Behind the carriage of a panel router, an arm reaches sideways from the machine's beam and carries a tool magazine. It is welded to an upright foot plate. From that plate's face, the magazine's axis is 846 mm out, and a cross tube 152.4 mm wide and 76.2 mm high leads forward to it from the arm, 463 mm from the arm's centre line. Only 90 mm is free front to rear, between the carriage at the end of its overrun and the beam's rear end. A banding unit passes overhead, 22 mm above the cross tube's top; below there is ample room. Tools are picked up 740 mm forward of the arm's centre line, and loading 80 kg of them may lower that place by 1 mm at most. One per machine, 40 a year.

The weight hangs well to one side, so twist matters more than bending, and that calls for a closed section. I use S235 tube of 152.4 x 76.2 x 12.7 mm, sawn square. It stands on edge: 76.2 mm fits the 90 mm gap, and lying flat it would not.

Under 785 N the arm bends 785 x 846³ / (3 x 210,000 x 11.6e6) = 0.07 mm. Its twist is 785 x 463 x 846 / (80,000 x 9.8e6) = 0.0004 rad, which lowers the pick-up place by 0.29 mm over its 740 mm lever. That leaves most of the 1 mm for the foot, the cross tube and the beam's wall.

The length of 934 mm carries the arm 12 mm past the cross tube's far edge, so that the weld can run all round the joint. The tube needs no holes, since all its joints are welded.

The part in CadQuery (millimetres):

```python
"""Changer arm, drawn lying flat: x runs outward from the foot plate's face, and y points up on the machine."""

import cadquery as cq

PLATE_19 = 19.05
BEAM_X0 = 265
WALL_INSET = 12  # the arm runs on this far past the cross tube's far edge
DISC_AT = (-600, 2370)
CHANGER_ARM = (152.4, 76.2, 12.7)


def tube(width, height, wall, length):
    outer = cq.Workplane("YZ").rect(width, height).extrude(length).edges("|X").fillet(2 * wall)
    bore = (
        cq.Workplane("YZ")
        .rect(width - 2 * wall, height - 2 * wall)
        .extrude(length)
        .edges("|X")
        .fillet(wall)
    )
    return outer.cut(bore)


arm = tube(*CHANGER_ARM, BEAM_X0 - PLATE_19 - DISC_AT[0] + CHANGER_ARM[0] / 2 + WALL_INSET)

result = arm
```
